- Removable floor that carries a drone's battery and avionics above its power board.
- Origin at the body's centre, x across, y to the rear.
- Must pass a round hatch of 240 mm that has one lug reaching in to a radius of 113.5 mm.
- Rests on a flat metal ring, radius 57 to 79 mm, with six spokes.
- Threaded M3 posts at (±45, ±87.5) and (±105, ±8).
- Battery 190 (x) x 75 x 65 mm, 1.9 kg, held by two straps 20 x 1.2 mm at x = ±29 and, lengthwise, by a metal angle at each end, screwed down with the deck at (±105, ±8). It presses with 84 N in a hard landing.
- A battery connector, 22 x 11 mm, stands up through it at (0, 88). A grommet with a 13 mm neck sits at (0, -47).
- Bare solder joints lie below, and heat must escape upward. The shell is about 307 mm across inside at this height.
- 200 a year.

The sheet lies over live solder joints, so it should insulate. Phenolic laminate does, and 1.5 mm is enough because the pack is longer than the ring's 114 mm opening and its ends lie over the ring.

The disc is 226 mm across. Its radius of 113 mm passes the hatch's lug by 0.5 mm.

Eight 3.4 mm holes match the posts. Strap slots of 24 x 3 mm lie in line with the battery's flanks, so the straps pull straight down. The opening at the rear is 23 x 12 mm, so the deck lifts off over the connector.

Four slots of 60 x 11 mm under the pack save mass, and so do six of 30 x 6 mm under its ends. Of the five more of that size in front of it and behind it, the ring shuts three; only those at y = -85 and y = 49.5 let warm air up. Most of it rises round the deck's edge, where the shell leaves a gap of about 40 mm. The bars between the large slots are 8 mm wide. Everything is a flat outline, routed in one setting with a 2 mm cutter.

CAD program (FreeCAD, mm):

```python
"""Deck. Its underside is at z = 0."""

import FreeCAD as App
import Part
from FreeCAD import Vector

SIDES = (1, -1)
LEAD = 0.5  # play on each side of the connector
M3_CLEAR = 3.4
THIN_SHEET = 1.5
CORNER = 1.5
DECK_D = 226
STOP_SCREW = (105, 8)
DECK_SLOT, DECK_SLOT_PITCH = (60, 11), 19
DECK_VENT, DECK_VENT_PITCH, DECK_VENT_R = (30, 6), 13, 72
SENSOR_Y = 56
BATTERY = (190, 75, 65)
STRAP_X = 29
STRAP_T = 1.2
STRAP_SLOT = (24, 3)
STRAP_Y = BATTERY[1] / 2 + STRAP_T / 2
ISOLATOR_Y = 88
ISOLATOR = (22, 11, 18)
PILOT_Y = -72
GROMMET_AT = (0, -47)
GROMMET_HOLE = 13
LEG_Y = 78
SADDLE_X = 45
SADDLE_SCREW_Y = 9.5
SADDLE_SCREWS = [(i * SADDLE_X, j * LEG_Y + k * SADDLE_SCREW_Y) for i in SIDES for j in SIDES for k in SIDES]
GEAR_POSTS = [(x, y) for x, y in SADDLE_SCREWS if abs(y) > LEG_Y]  # these take a screw of the landing gear from below and a deck screw from above
STOP_POSTS = [(i * STOP_SCREW[0], j * STOP_SCREW[1]) for i in SIDES for j in SIDES]
DECK_SCREWS = GEAR_POSTS + STOP_POSTS


def slot(size, x, y, angle=0):
    """Cutter for a slot of overall length and width size, centred at x, y."""
    r = size[1] / 2
    a = size[0] / 2 - r
    outline = [
        Part.LineSegment(Vector(-a, -r, 0), Vector(a, -r, 0)),
        Part.Arc(Vector(a, -r, 0), Vector(a + r, 0, 0), Vector(a, r, 0)),
        Part.LineSegment(Vector(a, r, 0), Vector(-a, r, 0)),
        Part.Arc(Vector(-a, r, 0), Vector(-a - r, 0, 0), Vector(-a, -r, 0)),
    ]
    face = Part.Face(Part.Wire([c.toShape() for c in outline]))
    face.Placement = App.Placement(Vector(x, y, 0), App.Rotation(Vector(0, 0, 1), angle))
    return face.extrude(Vector(0, 0, THIN_SHEET))


def hole(diameter, x, y):
    """Cutter for a round hole at x, y."""
    return Part.makeCylinder(diameter / 2, THIN_SHEET, Vector(x, y, 0))


cutters = [slot(DECK_SLOT, i * DECK_SLOT_PITCH, 0, 90) for i in (-1.5, -0.5, 0.5, 1.5)]
cutters += [slot(DECK_VENT, i * DECK_VENT_R + j * DECK_VENT_PITCH, 0, 90) for i in SIDES for j in (-1, 0, 1)]
cutters += [slot(DECK_VENT, 0, PILOT_Y + i * DECK_VENT_PITCH) for i in (-1, 0, 1)]
cutters += [slot(DECK_VENT, 0, SENSOR_Y + i * DECK_VENT_PITCH / 2) for i in SIDES]
cutters += [slot(STRAP_SLOT, i * STRAP_X, j * STRAP_Y) for i in SIDES for j in SIDES]
cutters.append(hole(GROMMET_HOLE, *GROMMET_AT))

length, width = ISOLATOR[0] + 2 * LEAD, ISOLATOR[1] + 2 * LEAD
window = Part.makeBox(length, width, THIN_SHEET, Vector(-length / 2, ISOLATOR_Y - width / 2, 0))
upright = [e for e in window.Edges if e.BoundBox.ZLength > THIN_SHEET / 2]
cutters.append(window.makeFillet(CORNER, upright))

cutters += [hole(M3_CLEAR, x, y) for x, y in DECK_SCREWS]

deck = Part.makeCylinder(DECK_D / 2, THIN_SHEET).cut(cutters)

result = deck
Part.show(result)
```
